Each end of two button-cell stacks in a toy needs a spring contact, all four alike. Measure from the floor of the cell bay, outward.

- Stack of two LR44: 10.8 mm high, 10.0 mm at the standard's minimum. Its axis is 6.0 mm from the floor; the flat of the minus pole is 3.8 mm across.
- The contacts' seats are 14 mm apart, with 0.6 degrees of draft.
- Grooves hold a strip 9.4 mm wide and 0.4 mm deep; the lips leave 7.4 mm open between them.
- The bay ends 13.8 mm from the floor.
- The floor is 1.1 mm thick and has a slot of 3.2 × 1 mm; a 0.5 mm lead is soldered on behind it.
- At least 0.5 N on the smallest cells; 50 mA.
- No rust; cells slide in from the open end.
- 800,000 a year.

Springy, rustproof and 800,000 a year point to 0.2 mm stainless spring strip from a progressive die, nickel plated so that it solders and makes good contact.

The part is a frame with a finger inside. The frame, 9.2 mm wide, slides into the grooves and needs no other fixing along its edges. The finger starts at the bar near the open end and slopes up toward the floor, so cells slide over it without catching. Its crest is 2.4 mm wide and lies on the cells' axis, within the 3.8 mm flat.

As fitted, the finger rises 1.46 mm above the frame to meet the cells. It has to be set about 7 degrees steeper when free, or 0.76 mm at the crest; the smallest cells use up 0.4 mm of that and still leave about half the force. The finger widens from 2.4 to 4.4 mm at its root, which spreads the bending.

A 3 mm lug passes through the slot and is bent by 60 degrees behind the floor. That locks the contact, and a 1.5 mm hole takes the lead.

CAD program (CadQuery, mm):

```python
"""Cell contact."""

from math import atan2, copysign, degrees, hypot, radians, tan
import cadquery as cq

core_draft = 0.6  # of the contacts' seats, in degrees
cell_h = 5.4
cell_y = 4
bay_height = 14
bay_floor = -2
strip, strip_radius = 0.2, 0.8  # finger and frame spring together, like a hairpin
frame_width, tab_width, root_width, bar_width, slit = 9.2, 3, 1.6, 1.2, 0.6
lug_root, lug_angle, lug_length, lug_hole, lug_end = -0.2, 60, 3.8, 1.5, 1.2
finger_width, crest_width, finger_run, finger_tail = 4.4, 2.4, 6.2, 0.8
crest_y = cell_y - bay_floor  # the crest lies on the cells' axis, within the 3.8 flat of the standard's minus pole
finger_lift = (bay_height - 2 * cell_h) / 2 + crest_y * tan(radians(core_draft)) - strip
finger_angle = degrees(atan2(finger_lift, finger_run))
bend_setback = (strip_radius + strip / 2) * tan(radians(finger_angle / 2))
finger_length, bar_y = hypot(finger_run, finger_lift) - 2 * bend_setback, crest_y + finger_run + 2 * bend_setback


def mirrored(points):
    """A row of points and its mirror image, as one outline."""
    return [*points, *[(-x, y) for x, y in reversed(points)]]


def bent_strip(y, width, *legs):
    """Strip that leaves y toward -Y; each leg bends up by an angle (down, if negative), and goes on for a length."""
    here = cq.Plane.named("XZ", (0, y, strip / 2)).location
    bent = cq.Workplane()
    for angle, length in legs:
        radius = copysign(strip_radius + strip / 2, angle)
        bend = cq.Workplane(cq.Plane(here)).rect(width, strip).revolve(abs(angle), (0, radius, 0), (-radius, radius, 0))
        here = here * cq.Location((0, radius, 0), (1, 0, 0), -angle) * cq.Location((0, -radius, 0))
        leg = cq.Workplane(cq.Plane(here)).rect(width, strip).extrude(length)
        here = here * cq.Location((0, 0, length))
        bent = bent.union(bend).union(leg)
    return bent


def contact_body():
    """The contact without its lug. Its frame lies on z = 0 with its shoulders at y = 0, and its finger rises to a crest under the cells."""
    outline = [(tab_width / 2, lug_root), (tab_width / 2, 0), (frame_width / 2, 0), (frame_width / 2, bar_y + bar_width)]
    taper = [(crest_width / 2, root_width), (crest_width / 2, crest_y), (finger_width / 2, bar_y)]
    finger = (
        cq.Workplane("XY")
        .polyline(mirrored(taper))
        .close()
        .extrude(cell_h)
        .intersect(bent_strip(bar_y, frame_width, (finger_angle, finger_length), (-2 * finger_angle, finger_tail)))
    )
    return (
        cq.Workplane("XY")
        .polyline(mirrored(outline))
        .close()
        .moveTo(0, (root_width + bar_y) / 2)
        .rect(finger_width + 2 * slit, bar_y - root_width)
        .extrude(strip)
        .union(finger)
    )


lug_at = cq.Location((0, lug_root, strip + strip_radius), (1, 0, 0), -lug_angle) * cq.Location(
    (0, lug_end - lug_length, -strip_radius - strip / 2)
)  # its hole


def make_cell_contact():
    """A leaf spring in a frame; its solder lug is bent round the edge of its slot, and stands clear of the bay's floor."""
    hole = cq.Workplane(cq.Plane(lug_at)).circle(lug_hole / 2).extrude(strip, both=True)
    return contact_body().union(bent_strip(lug_root, tab_width, (lug_angle, lug_length))).cut(hole)


result = make_cell_contact()
```
